This piece joins the socket of a prosthetic leg to the knee and lets a clinic set the angle between them. Heights count up from the face that carries the pyramid's flange.

- Below: a four-sided pyramid, 16.5 mm across at its top (height 18), with flanks that lean in by 8° toward the base. It stands on a spherical seat of radius 25, centred at −16. The flat face round it reaches 26 mm to each side.
- The pyramid must tilt ±7° both ways and then be held by four M8 × 14 set screws, square to its flanks at height 12.5.
- Above: a socket anchor, 54 mm across, with its face at height 31 and an M36 × 1.5 thread 12 mm deep. The anchor is slit, and an M5 screw pinches its thread to lock what is screwed in.
- Load: 1,250 N along the leg with 156 N·m of bending.
- Worn daily, in sweat and rain.
- 1,500 a year.

The form is round apart from its pocket, so I turn it from 7075 bar, mill the pocket and four flats, and tap the screw holes in a jig. Seat and threads must stay free of paint, so the whole part is anodised first; black paint then covers the outside.

The pocket is square. At 7° of tilt the pyramid's top edge reaches 34 sin 7° + 8.25 cos 7° = 12.3 mm from the axis, so the walls stand at 12.5. The flats outside are at 23, which leaves about 10.5 mm of metal for each M8 thread. The screws lean by 8° to meet the flanks squarely, and with the pyramid centred their outer ends stay inside the flats.

The rim at the lower end is 38 mm across and faced back to height 2.7. Left at 2.33, where the seat would be 34 mm across, it would dip at 7° to 18.33 cos 7° − 19 sin 7° − 16 = −0.1 mm, and so meet the face round the pyramid at 6.7°. From 2.7 it dips to 18.7 cos 7° − 19 sin 7° − 16 = 0.2 mm, which clears that face, and the seat is still 33 mm across.

The body widens as a cone to a 55 mm flange, about as wide as the anchor, and narrows to 48 mm just under it. Above that an M36 × 1.5 stud rises to height 42, 1 mm short of the thread's end. Its weakest section, 33.8 mm outside and 28 inside, sees 156,000 / 2,006 + 1,250 / 282 = 82 MPa.

CAD program (CadQuery, mm):

```python
"""Socket receiver A."""

import math
import cadquery as cq


def sin(degrees):
    return math.sin(math.radians(degrees))


def cos(degrees):
    return math.cos(math.radians(degrees))


def tan(degrees):
    return math.tan(math.radians(degrees))


SEAT_RADIUS, SEAT_CENTRE = 25, -16
PYRAMID_WIDTH = 16.5
PYRAMID_ANGLE = 8
PYRAMID_TOP = 18
SCREW_HEIGHT = 12.5
RECEIVER_HEIGHT_A = 31
POCKET_HALF, POCKET_CORNER, POCKET_TOP = 12.5, 5, 19.5  # a receiver's square pocket: at full tilt a screw keeps 5.3 mm of thread


def dome(d):
    return SEAT_CENTRE + math.sqrt(SEAT_RADIUS ** 2 - d * d / 4)


RIM = dome(34)
FLAT_FACE = 23
FLAT_TOP = 20

# A receiver's body under the M36 x 1.5 stud that goes into the anchor, as (diameter, z).
neck, top = RECEIVER_HEIGHT_A - 0.5, RECEIVER_HEIGHT_A + 11
# The rim is faced back to 2.7, so that at 7 degrees of tilt it clears the face round the pyramid.
outside = [
    (0, 2.7), (38, 2.7), (48, 6), (55, 20), (55, 23), (53, 24),
    (53, RECEIVER_HEIGHT_A - 2.5), (48, neck),
    (33.8, neck), (33.8, neck + 2.5), (36, neck + 2.5),  # thread relief
    (36, top - 0.8), (34.2, top), (0, top),
]
body = (
    cq.Workplane("XZ")
    .polyline([(d / 2, z) for d, z in outside])
    .close()
    .revolve(360, (0, 0), (0, 1))
)

# Spherical seat and the bore through the stud
bore = (
    cq.Workplane("XZ")
    .moveTo(0, RIM)
    .lineTo(17, RIM)
    .threePointArc((14.5, dome(29)), (12, dome(24)))
    .lineTo(12, POCKET_TOP)
    .lineTo(11.5, POCKET_TOP)
    .lineTo(11.5, 21)
    .lineTo(14, 21)
    .lineTo(14, top)
    .lineTo(0, top)
    .close()
    .revolve(360, (0, 0), (0, 1))
)

pocket = (
    cq.Workplane("XY")
    .rect(2 * POCKET_HALF, 2 * POCKET_HALF)
    .extrude(POCKET_TOP)
    .edges("|Z")
    .fillet(POCKET_CORNER)
)

# Four flats round the lower body
flats = (
    cq.Workplane("XY")
    .rect(2 * FLAT_FACE + 20, 2 * FLAT_FACE + 20)
    .rect(2 * FLAT_FACE, 2 * FLAT_FACE)
    .extrude(FLAT_TOP)
)

result = body.cut(bore).cut(pocket).cut(flats)

# Alignment screw holes, square to the pyramid's faces; threads are plain, at their major diameter.
run = (2 * FLAT_FACE + 1) / 2 - 6
tip = PYRAMID_WIDTH / 2 - (PYRAMID_TOP - SCREW_HEIGHT) * tan(PYRAMID_ANGLE)
screw_hole = (
    cq.Workplane(cq.Plane(
        origin=(tip + run * cos(PYRAMID_ANGLE), 0, SCREW_HEIGHT - run * sin(PYRAMID_ANGLE)),
        xDir=(0, 1, 0),
        normal=(-cos(PYRAMID_ANGLE), 0, sin(PYRAMID_ANGLE)),
    ))
    .circle(8 / 2)
    .extrude(run - 3)
)
for turn in (0, 90, 180, 270):
    result = result.cut(screw_hole.rotate((0, 0, 0), (0, 0, 1), turn))
```
